This is the lower plate of a walking robot's body; we build 400 robots a year, for indoor use. Origin at the body's centre, front at −y, mm.

Six hip servos stand on it, with axes at (±93, 0) and (±60, ±118), the corner ones turned out 45°. Each has a 12.6 boss, 1.5 high, and two M2 threads 27 inboard at ±7. Legs slide in from outside, and each may load the plate with 35 N in its plane. Walls above take M3 at (±50, ±45.5), (±50, ±74.5) and (±17, ±100.5).

The battery, 84 across by 43, comes up from below at y = 50. Its clamp is 40 wide and reaches from y 14 to 86; over each end of the battery it has a tab, 24 wide, that reaches out to x = ±44. A circuit board, 88 × 90, stands on M2.5 spacers at (±40, 1) and (±40, −81); its sockets, one of them at (0, −80), and its fuse face down and must be reached from below. A tray closes the underside, with M3 at (±28.5, ±84).

The main question is how large an opening the plate can bear. Battery and sockets both need access from below, so I cut one hatch of 90 × 150 mm, with a tongue 43 mm wide and 176 long that lets the clamp's rear end through and, at the front, opens the way to the socket at (0, −80). That leaves rails 11 mm wide at the 112 mm waist, with 7.6 mm of metal left across each wall screw's hole. They are the plate's weak place, and the body walls screwed along them stiffen them.

Two of the board's spacers would stand in the opening, so an ear 10 mm long reaches in under each.

The hips sit on 21 mm lobes with open seats 13 mm wide for the 12.6 bosses. The plate is laser-cut from 1.5 mm 5052-H32, as thick as the bosses are high, and stays flat. The tray's four holes are drilled 4.2 mm for clinch nuts, since that joint is opened for every battery change; the others are clearance holes.

The model, in build123d:

```python
"""Bottom deck. x and y are the body's; z = 0 is the plate's underside, and the servos stand on its top."""

from build123d import *

SHEET = 1.5
M1_6, M2, M2_5, M3 = 1.6, 2, 2.5, 3
CLEAR = {M1_6: 1.9, M2: 2.4, M2_5: 2.9, M3: 3.4}
CLINCH_HOLE = 4.2
BOSS_HOLE = 13
REAR_HOLES = [(-27, -7), (-27, 7)]
CORNER_HIP, MIDDLE_HIP, CORNER_ANGLE = (60, 118), 93, 45
DECK_X, DECK_Y, LOBE_W, LOBE_ROOT, LOBE_NECK = 56, 108, 21, 34, 80
WALL_Y = 60
WALL_SCREW_X = 50
WALL_SCREW_PITCH = 29
END_SCREW_Y = 100.5
END_SCREW_PITCH = 34
DRIVER, DRIVER_Y, DRIVER_HOLE_IN = (88, 90, 1.6), -40, 4  # its parts face down, toward the hatch
HATCH, HATCH_TONGUE, HATCH_EAR = (90, 150), (43, 176), 10
TRAY_SCREWS = (57, 168)
LEGS = {  # hip axis, the way the leg points, bend of the knee
    "left front": (CORNER_HIP[0], -CORNER_HIP[1], -CORNER_ANGLE, 91),
    "left middle": (MIDDLE_HIP, 0, 0, 90),
    "left rear": (*CORNER_HIP, CORNER_ANGLE, 92),
    "right front": (-CORNER_HIP[0], -CORNER_HIP[1], CORNER_ANGLE - 180, 86),
    "right middle": (-MIDDLE_HIP, 0, 180, 99),
    "right rear": (-CORNER_HIP[0], CORNER_HIP[1], 180 - CORNER_ANGLE, 91),
}
ONWARD = (Align.MIN, Align.CENTER)


def both_sides(half):
    """An outline from its half at +x, listed from the top down."""
    return [(-x, y) for x, y in half] + half[::-1]


def flat_shape(points):
    """A polygon whose face looks up, whichever way its corners run."""
    turning = sum(a[0] * b[1] - b[0] * a[1] for a, b in zip(points, points[1:] + points[:1]))
    with BuildSketch() as shape:
        Polygon(*(points if turning > 0 else points[::-1]), align=None)
    return shape.sketch


def grid(pitch_x, pitch_y, x=0, y=0):
    return [(x + i * pitch_x / 2, y + j * pitch_y / 2) for i in (-1, 1) for j in (-1, 1)]


def xy(place):
    return place.position.X, place.position.Y


HIPS = {leg: Pos(x, y) * Rot(0, 0, way) for leg, (x, y, way, _) in LEGS.items()}
WALL_HOLES = [p for j in (-1, 1) for p in grid(2 * WALL_SCREW_X, WALL_SCREW_PITCH, 0, j * WALL_Y)]
END_HOLES = grid(END_SCREW_PITCH, 2 * END_SCREW_Y)
FRAME_HOLES = WALL_HOLES + END_HOLES
DRIVER_HOLES = grid(DRIVER[0] - 2 * DRIVER_HOLE_IN, DRIVER[1] - 2 * DRIVER_HOLE_IN)
SPACER_HOLES = [(x, DRIVER_Y + y) for x, y in DRIVER_HOLES]
TRAY_HOLES = grid(*TRAY_SCREWS)


def deck_outline():
    """A waist with six lobes; each has an open seat that a servo's boss slides into"""
    corner, half = HIPS["left rear"], LOBE_W / 2
    tips = [xy(corner * Pos(half, side * half)) for side in (1, -1)]
    quarter = [(tips[0][0] - tips[0][1] + DECK_Y, DECK_Y), *tips, (DECK_X, tips[1][1] - tips[1][0] + DECK_X), (DECK_X, LOBE_ROOT), (LOBE_NECK, half), (MIDDLE_HIP + half, half)]
    with BuildSketch() as deck:
        add(flat_shape(both_sides(quarter + [(x, -y) for x, y in quarter[::-1]])))
        fillet(deck.vertices(), 3)
        with Locations(*HIPS.values()):
            Circle(BOSS_HOLE / 2, mode=Mode.SUBTRACT)
            Rectangle(LOBE_W, BOSS_HOLE, align=ONWARD, mode=Mode.SUBTRACT)
        mouths = [(hip * Pos(half, side * BOSS_HOLE / 2)).position for hip in HIPS.values() for side in (-1, 1)]
        fillet([deck.vertices().sort_by_distance(mouth)[0] for mouth in mouths], 0.8)
        with Locations(*FRAME_HOLES):
            Circle(CLEAR[M3] / 2, mode=Mode.SUBTRACT)
    return deck.sketch


def hatch():
    """The opening through which the battery comes up, and the driver board's sockets and fuse are reached; two ears carry the board's rear spacers"""
    with BuildSketch() as opening:
        Rectangle(*HATCH)
        Rectangle(*HATCH_TONGUE)
        with Locations((0, SPACER_HOLES[-1][1])), GridLocations(HATCH[0], 0, 2, 1):
            Rectangle(2 * HATCH_EAR, HATCH_EAR, mode=Mode.SUBTRACT)
        fillet(opening.vertices(), 2)
    return opening.sketch


with BuildPart() as deck:
    with BuildSketch():
        add(deck_outline())
        with Locations(*[hip * Pos(*p) for hip in HIPS.values() for p in REAR_HOLES]):
            Circle(CLEAR[M2] / 2, mode=Mode.SUBTRACT)
        with Locations(*SPACER_HOLES):
            Circle(CLEAR[M2_5] / 2, mode=Mode.SUBTRACT)
        with Locations(*TRAY_HOLES):
            Circle(CLINCH_HOLE / 2, mode=Mode.SUBTRACT)
        add(hatch(), mode=Mode.SUBTRACT)
    extrude(amount=SHEET)

result = deck.part
```
